- Closes the left side and part of the underside of a compartment with a live 518 V breaker. No opening may pass a 12.5 mm ball.
- Datum: the earthed mounting plate's front face, at the cheek's wall; heights from the plate's middle.
- Mounting plate: two M6 screws, 15 mm outside the wall, at heights of -78 and 78 mm.
- A clear front pane lies 93 mm ahead of the plate. It takes M6 screws 15 mm inside the wall, at the same heights, and is removed for service.
- Roof: 168.5 mm up.
- Below the breaker, a terminal cover begins 80 mm inside the wall. The compartment's underside is about 106 mm down.
- The nearest live bar ends 28 mm inside the wall.
- Free room outside the wall: 30 mm.
- Hot gas rises past it when the breaker trips. 1,000 a year.

The wall stands between a plate at the back and a pane at the front, so it is a Z: the rear flange turns outward, where its screws can be reached from the front, and the front flange turns inward behind the pane. Both are 27 mm wide, so the rear one fits the 30 mm outside.

It is 267.5 mm high with its sill and ends 8.5 mm below the roof, too little for the ball. At the bottom a sill folds inward by 78 mm, to about 2 mm from the terminal cover, and shuts the gap beside it.

Live copper is 28 mm away, so an earthed metal wall is allowed. Galvanised steel of 1.5 mm also stands the hot gas. It is laser cut and bent.

The rear holes are 8 mm, with play for the M6 screws. The front flange has self-clinching M6 nuts, so the pane comes off without a hand behind it.

CAD program (FreeCAD, mm):

```python
"""Left guard cheek.

The origin is on the mounting plate's front face, at the wall's inner face, 28 mm above the plate's middle.
In the result x points into the compartment, y to the pane and z up.
"""

import FreeCAD as App
import Part
from FreeCAD import Vector

X = Vector(1, 0, 0)
Y = Vector(0, 1, 0)
Z = Vector(0, 0, 1)
BOTH = (-1, 1)
CLINCH_HOLE = {4: 5.4, 5: 6.4, 6: 8.7}
PANEL_HOLE = 8  # for M6, with play
RELIEF = 0.5  # from a bend to the end of the flange next to it
SKIN = 1.5
PLATE_Z = 1800
CHEEK_Z = 1828
CHEEK_D = 93
CHEEK_H = 264
CHEEK_FLANGE = 27
CHEEK_SCREW = 15
CHEEK_SCREW_RISE = 78
CHEEK_SILL = 78  # reaches in to the terminal cover


def holes(part, mouths, way, d, depth):
    """The part with holes cut in it."""
    return part.cut([Part.makeCylinder(d / 2, depth, Vector(*mouth), way) for mouth in mouths])


def folded(points, along, t, r=None):
    """A sheet bent square, inside radius r or else t: one face runs through the points, and the metal lies to its left with along pointing at you."""
    r = r or t
    near = [Vector(*point) for point in points]
    left = [along.cross(b - a).normalize() * t for a, b in zip(near, near[1:])]
    far = [point + a + b for point, a, b in zip(near, [Vector(), *left], [*left, Vector()])]
    section = Part.Face(Part.makePolygon([*near, *reversed(far), near[0]]))
    sheet = section.extrude(along)
    for p, q, a, b in zip(near[1:], far[1:], left, left[1:]):
        outer, inner = (p, q) if a.cross(b).dot(along) > 0 else (q, p)
        for corner, radius in ((inner, r), (outer, r + t)):
            middle = corner + along * 0.5
            sheet = sheet.makeFillet(radius, [e for e in sheet.Edges if (e.CenterOfMass - middle).Length < 1e-3])
    return sheet


def tips(part, x):
    """The short edges through the sheet where a flange ends at x."""
    return [e for e in part.Edges if abs(e.CenterOfMass.x - x) < 1e-3 and abs(e.Length - SKIN) < 1e-3]


def guard_cheek():
    """The right-hand cheek, which is mirrored for the left. Its sill shuts the gap beside the terminal cover."""
    under, bend, sill = CHEEK_D - SKIN, 2 * SKIN + RELIEF, -CHEEK_H / 2 - SKIN - RELIEF
    rows = [PLATE_Z + s * CHEEK_SCREW_RISE - CHEEK_Z for s in BOTH]
    foot = -CHEEK_H / 2
    cheek = folded(
        [(-CHEEK_FLANGE, under, foot), (0, under, foot), (0, 0, foot), (CHEEK_FLANGE, 0, foot)],
        Z * CHEEK_H,
        SKIN,
    )
    cheek = cheek.makeFillet(5, tips(cheek, -CHEEK_FLANGE) + tips(cheek, CHEEK_FLANGE))
    back = CHEEK_D - bend
    cheek = cheek.fuse(
        folded([(0, back, 0), (0, back, sill), (-CHEEK_SILL, back, sill)], Y * -(CHEEK_D - 2 * bend), SKIN)
    ).removeSplitter()
    cheek = cheek.makeFillet(2, tips(cheek, -CHEEK_SILL))
    cheek = holes(cheek, [(CHEEK_SCREW, 0, z) for z in rows], Y, PANEL_HOLE, SKIN)
    cheek = holes(cheek, [(-CHEEK_SCREW, under, z) for z in rows], Y, CLINCH_HOLE[6], SKIN)
    return cheek


result = guard_cheek().mirror(Vector(), X)
Part.show(result)
```
